Our boring heads stand in rows and carry the house emblem, an upright shield across a long bar, on both sides of the housing. This part is that emblem.

- It sits on a flat, upright face of painted iron, with 160 x 80 mm free around its centre.
- Two holes for 2.5 mm grooved pins lie 123 mm apart on the horizontal centre line. The pins' round heads are 4.4 mm across and 1.5 mm high.
- Nothing, pin heads included, may stand more than 3.5 mm off that face, because machined strips beside it are used for alignment.
- The emblem must still stand out when it is painted in one colour.
- Coolant mist and wiping; no load.
- Two go on each head, so 80 a year.

With only one colour, relief has to show the emblem. The bar is 131 x 17 mm and the shield 34 x 39 mm. Their fields are sunk to 1.7 mm of thickness. A 1 mm wide rim round each wing stands at 2.5 mm, and a 2 mm wide frame round the shield at 3 mm, so the shield reads as the front layer.

The sunk fields also lower the pin heads. The heads sit on them and reach 1.7 + 1.5 = 3.2 mm, which leaves 0.3 mm for paint and tolerances. On fields of 2 mm they would reach 3.5 mm, which is the whole limit before any paint; a coat of 0.05 mm under them would make it 3.55. On a full 3 mm plate they would reach 4.5. The two 3 mm holes leave some play for the pins.

I mill the badge from aluminium 6061 sheet taped to a plate, since 80 a year don't pay for a die. All three levels and the outline come from one set-up, and then it is painted.

CAD program (OpenSCAD, mm):

```openscad
// Badge.

$fn = 96;

BADGE_L = 131;
BADGE_H = 17;
BADGE_T = 1.7;  // the fields: pin heads 1.5 high stay below 3.5, paint included
SHIELD_L = 34;
SHIELD_H = 39;
SHIELD_T = 3;
SHIELD_RIM = 2;
BADGE_R = 2;
WING_RIM = 1;
WING_T = 2.5;
WING_FIELD = [(BADGE_L - SHIELD_L) / 2 - WING_RIM, BADGE_H - 2 * WING_RIM];
BADGE_PIN_PITCH = 123;
BADGE_HOLE_D = 3;
eps = 0.01;

module rounded_rect(size, r) {
    offset(r = r)
        square([size[0] - 2 * r, size[1] - 2 * r], center = true);
}

module inner_fillet(r) {
    difference() {
        translate([-eps, -eps])
            square(r + eps);
        translate([r, r])
            circle(r);
    }
}

module shield() {
    rounded_rect([SHIELD_L, SHIELD_H], BADGE_R);
}

module shield_field() {
    rounded_rect([SHIELD_L - 2 * SHIELD_RIM, SHIELD_H - 2 * SHIELD_RIM], BADGE_R);
}

module outline() {
    difference() {
        union() {
            rounded_rect([BADGE_L, BADGE_H], BADGE_R);
            shield();
            for (mx = [0, 1], my = [0, 1])
                mirror([mx, 0]) mirror([0, my])
                    translate([SHIELD_L / 2, BADGE_H / 2])
                        inner_fillet(BADGE_R);
        }
        for (side = [-1, 1])
            translate([side * BADGE_PIN_PITCH / 2, 0])
                circle(d = BADGE_HOLE_D);
    }
}

union() {
    difference() {
        linear_extrude(WING_T)
            outline();
        // the fields are sunk, which leaves a rim round each wing
        translate([0, 0, BADGE_T])
            linear_extrude(WING_T) {
                shield_field();
                for (side = [-1, 1])
                    translate([side * (SHIELD_L + WING_FIELD[0]) / 2, 0])
                        rounded_rect(WING_FIELD, BADGE_R);
            }
    }
    // the raised frame of the shield
    linear_extrude(SHIELD_T)
        difference() {
            shield();
            shield_field();
        }
}
```
